Please design the post that hangs a driven wheel's pivot bracket under the side rail of a guided vehicle. Take the rail's underside as zero. The rail is a steel tube 30 mm wide. The steel pad that holds the bracket has its top face at -80 mm, and the pivot axis is at -122 mm.

Four M6 screws come up through the pad, 23 mm fore and aft of the post's axis and 16 mm to either side. Keep clear of their ends.

With the wheel on the floor, the pivot pulls down with up to 0.46 kN. With the vehicle lifted, it pulls down with up to 1.1 kN, while the nose of the wheel's arm pushes the pad up with 0.6 kN through a rubber stop 68 mm ahead of the post's axis. The wheel's tread is 160 mm behind the pivot, 50 mm outboard and at -170 mm. Driving hard, it carries 533 N and pushes the pivot forward with 426 N. In a sideways shove it carries 405 N and takes 320 N across. Wheel alignment depends on this post. Dry indoor use; 400 a year.

The post bends both ways and twists, so a closed section suits it. I use S235 square tube, 30 × 30 × 2 mm, sawn to 80 mm and welded at both ends. It is as wide as the rail.

At the rail, hard driving loads a corner with (426 N × 122 mm + 533 N × 50 mm)/1,900 mm³ = 41 MPa. With the vehicle lifted, the rubber stop bends the post with 600 N × 68 mm/1,900 mm³ = 21 MPa. A shove twists the post most: 320 N × 160 mm/(2 × 28² × 2 mm³) = 16 MPa in shear. That is low for S235, and leaves the post stiff.

The tube's side is 15 mm from the axis and the screws' edges are 20 mm away, which leaves 5 mm for the weld.

Welding closes both ends, so one wall has a 4 mm vent for the hot air. The pad is machined after welding, so a plain square saw cut is accurate enough. Powder coat protects the outside.

The part in CadQuery (millimetres):

```python
"""Pivot post, drawn lying along x with its middle at the origin; either end may go up. The heights below count from the floor."""

import cadquery as cq

SKIRT_Z = 25
TUBE, TUBE_WALL, TUBE_R, VENT = 30, 2, 3, 4
BASE_T = 5
BASE_TOP = SKIRT_Z + BASE_T
POST_L = 140
RAIL_Z = BASE_TOP + POST_L + TUBE / 2
CASTOR_PAD_T = 8
WHEEL_D = 160
AXLE_Z = WHEEL_D / 2
PIVOT = (-160, -32)  # from the axle; it lies low, so that driving and braking shift little load
CLEVIS_PIN_Z = 34
PIVOT_PAD_Z = AXLE_Z + PIVOT[1] + CLEVIS_PIN_Z
PIVOT_POST_L = RAIL_Z - TUBE / 2 - PIVOT_PAD_Z - CASTOR_PAD_T

length = PIVOT_POST_L
vent_at = 0

bore = (
    cq.Workplane("XY")
    .box(length, TUBE - 2 * TUBE_WALL, TUBE - 2 * TUBE_WALL)
    .edges("|X")
    .fillet(TUBE_R - TUBE_WALL)
)
vent = (
    cq.Workplane("XY", origin=(vent_at, 0, -TUBE / 2))
    .circle(VENT / 2)
    .extrude(2 * TUBE_WALL)
)
member = (
    cq.Workplane("XY")
    .box(length, TUBE, TUBE)
    .edges("|X")
    .fillet(TUBE_R)
    .cut(bore)
    .cut(vent)
)

result = member
```
